Design the housing of the sprung swing arm for a floor robot's left drive wheel; 60,000 a year. It holds motor and gears and keeps dust out of the grease. A separate lid closes its outer side.

Datum: pivot axis at the arm's inner face. x forward, y up, depth outward.
- The motor, 24.4 mm across, sits inboard on the pivot axis, with a 6.4 mm collar on its face and M3 threads at y = ±8.5.
- The pivot seat is a 27.7 mm bore from depth −7 to 0.
- Gear pins of 2 mm at x = −15 and −30. The axle at x = −45 runs in a bush 6 mm outside and 3 mm long. Gears are 24.7 mm across, start at depth 2.4 mm on the first pin and 6.2 mm on the second, and need depth up to 14 mm.
- The lid is held by two 2.2 mm thread-forming screws, at x = 10 and −62, y = 0.
- A spring at y = 22, depth 11.3, pulls rearward with 10.2 N.
- Upper stop: a pad at x = −45, y = 14.5.
- After 22° of drop the arm must press a switch, whose tip is at x = −8.8, y = 19.4, depth 3.8, and stop on an edge at x = −8.95, y = 17.

Everything here hangs on shaft positions, so one moulding carries the motor, the pins and the inner bush. ABS is stiff enough and holds its size.

The body is an open box 14.5 mm deep with a 2 mm floor and 1.4 mm side walls. Its ends have a radius of 14.5 mm, which puts its top on the stop pad and clears the gears. A sleeve, 27.4 mm outside and 6 mm long, surrounds the motor and turns in the seat with 0.3 mm of play at its root and, through its draft, 0.5 mm at its end. Pivot and motor thus share one axis.

Pin holes of 1.988 mm and a 5.92 mm bush seat give press fits.

A lug 3.9 mm thick rises to 24.7 mm, works the switch and meets the lower stop. The spring hangs on a 3.6 mm peg at its side, with a lip that keeps the loop on. Beside the mould's groove the peg's root keeps 3.8 mm³ of section modulus: 10.2 × 3.2 / 3.8 = 9 MPa; creep must be tested.

The model, in CadQuery:

```python
"""Left arm: the right arm, mirrored. Origin, x and y are the brief's, but in the result depth runs along -z; make_right_arm() has it along +z."""

import math
import cadquery as cq

WALL = 2
DRAFT = 0.6
ROOT_R = 0.3
THIN_R = 0.7
SHUT_OFF = 3.6  # the lean of an edge where the mould's halves shut on each other
SHUT_LEAN = math.tan(math.radians(SHUT_OFF))
PILOT = {2.2: 1.75, 2.9: 2.3}  # cored holes for thread-forming screws
PIN_TIGHT = 1.988
WHEEL_R = 24
MODULE = 0.5
PINION = 12
WHEEL_TEETH = 48
STAGE = MODULE * (PINION + WHEEL_TEETH) / 2
PIVOT_Y = 3 * STAGE
ARM_X = 113
ARM_W = 14.5
ARM_R = 14.5
LEVEL = 2.4
LEVEL_STEP = 3.8
ARM_SCREWS = [(10, 0), (-PIVOT_Y - 17, 0)]
SLEEVE_R = 13.7
LUG_T = 3.9
LUG_TOP = 24.7
BUSH, BUSH_BOSS, BUSH_TIGHT = (4, 6, 3), 4, 5.92  # each bush is pressed home against a lip
ARM_SPRING_X = 124.3
ARM_SPRING_Z = 46
HOOK_D = 3.6
HOOK_ROOT = ARM_SPRING_X - 3.2
HOOK_ARM, HOOK_LIP = ARM_SPRING_Z - WHEEL_R, 1.2  # the peg's height over the pivot; the lip at the peg's end
CAN_D = 24.4
CAN_SCREW = 8.5


def level(z):
    return cq.Workplane("XY", origin=(0, 0, z))


def rect(z, x0, x1, y0, y1):
    return level(z).moveTo((x0 + x1) / 2, (y0 + y1) / 2).rect(x1 - x0, y1 - y0)


ARM_PINS = [(-STAGE, 0), (-2 * STAGE, 0)]
ARM_AXLE = (-PIVOT_Y, 0)
PIN_FLOOR = 0.9


def arm_flange():
    tab_x, tab_r = ARM_SCREWS[1][0], 2.5
    root_x = -PIVOT_Y - math.sqrt(ARM_R**2 - tab_r**2)
    diagonal = ARM_R * math.sqrt(0.5)
    return (
        level(ARM_W)
        .moveTo(-PIVOT_Y, -ARM_R)
        .lineTo(0, -ARM_R)
        .threePointArc((ARM_R, 0), (0, ARM_R))
        .lineTo(-PIVOT_Y, ARM_R)
        .threePointArc((-PIVOT_Y - diagonal, diagonal), (root_x, tab_r))
        .lineTo(tab_x, tab_r)
        .threePointArc((tab_x - tab_r, 0), (tab_x, -tab_r))
        .lineTo(root_x, -tab_r)
        .threePointArc((-PIVOT_Y - diagonal, -diagonal), (-PIVOT_Y, -ARM_R))
        .close()
        .extrude(-ARM_W, taper=DRAFT)
    )


def make_right_arm():
    arm = arm_flange()
    lug = rect(ARM_W, -LUG_T / 2, LUG_T / 2, ARM_R - 1, LUG_TOP).extrude(2.2 - ARM_W, taper=DRAFT)
    arm = arm.union(lug).cut(arm_lug_notch())

    # the spring's peg, with a lip that keeps the loop on
    peg_z = HOOK_ROOT - ARM_X
    peg = level(peg_z).moveTo(0, HOOK_ARM).circle(HOOK_D / 2).extrude(ARM_W - peg_z, taper=DRAFT)
    lip = rect(ARM_W - HOOK_LIP, 0, HOOK_D / 2 + HOOK_LIP, HOOK_ARM - 0.8, HOOK_ARM + 0.8).extrude(HOOK_LIP)
    arm = arm.union(peg).cut(arm_lip_groove()).union(lip)

    arm = arm.cut(arm_room())
    sleeve = level(0).circle(SLEEVE_R).extrude(-6, taper=1)
    can = level(-6).circle((CAN_D + 0.5) / 2).extrude(6, taper=1).faces(">Z").edges().fillet(THIN_R)
    arm = arm.union(sleeve).cut(can)

    # bosses for the gear pins, the axle's bush and the lid's screw
    arm = arm.union(level(WALL).pushPoints(ARM_PINS[:1]).circle(2.3).extrude(LEVEL - 0.15 - WALL))
    arm = arm.union(
        level(WALL).pushPoints(ARM_PINS[1:]).circle(2.3).extrude(LEVEL + LEVEL_STEP - 0.15 - WALL, taper=DRAFT)
    )
    pin_x = ARM_PINS[1][0]
    arm = arm.edges(
        cq.selectors.BoxSelector((pin_x - 3, -3, WALL - 0.1), (pin_x + 3, 3, WALL + 0.1), boundingbox=True)
    ).fillet(ROOT_R)
    arm = arm.union(level(WALL).moveTo(*ARM_AXLE).circle(4.8).extrude(BUSH_BOSS - WALL))
    arm = arm.union(
        level(WALL).moveTo(ARM_SCREWS[0][0] + 0.7, 0).slot2D(6.2, 4.8).extrude(ARM_W - WALL, taper=DRAFT)
    )

    arm = arm.cut(level(BUSH_BOSS - BUSH[2]).moveTo(*ARM_AXLE).circle(BUSH_TIGHT / 2).extrude(BUSH[2]))
    arm = arm.cut(level(0).moveTo(*ARM_AXLE).circle((BUSH[0] + 0.6) / 2).extrude(BUSH_BOSS))
    arm = arm.cut(
        level(PIN_FLOOR).pushPoints(ARM_PINS).circle(PIN_TIGHT / 2).extrude(LEVEL + LEVEL_STEP - PIN_FLOOR)
    )
    arm = arm.cut(level(0).circle(3.3).extrude(WALL))
    arm = arm.cut(level(0).pushPoints([(0, -CAN_SCREW), (0, CAN_SCREW)]).circle(1.6).extrude(WALL))
    return arm.cut(arm_pilots())


def arm_room():
    r = ARM_R - 1.4
    return (
        level(ARM_W)
        .moveTo(-PIVOT_Y / 2, 0)
        .slot2D(PIVOT_Y + 2 * r, 2 * r)
        .extrude(WALL - ARM_W, taper=DRAFT)
        .faces("<Z")
        .edges()
        .fillet(THIN_R)
    )


def arm_lug_notch():
    return rect(ARM_W, -4, 4, ARM_R + 0.8, LUG_TOP + 3).extrude(HOOK_ROOT - ARM_X - ARM_W, taper=5)


def arm_lip_groove():
    """The mould reaches the lip through it; its flanks lean."""
    lip = ARM_W - HOOK_LIP
    groove = level(0).moveTo(HOOK_D / 2, HOOK_ARM).rect(10, 1.7 + 2 * lip * SHUT_LEAN).extrude(lip, taper=SHUT_OFF)
    return groove.intersect(
        rect(0, HOOK_D / 2 - 0.45, 5, HOOK_ARM - 3, HOOK_ARM + 3).extrude(lip, taper=DRAFT)
    )


def arm_pilots():
    """Tapered pilot holes for thread-forming screws, from their mouths."""
    mouth = PILOT[2.2] + min(ARM_W - WALL, 9) * math.tan(math.radians(DRAFT))
    return level(ARM_W).pushPoints(ARM_SCREWS).circle(mouth / 2).extrude(WALL - ARM_W, taper=DRAFT)


result = make_right_arm().mirror("XY")
```
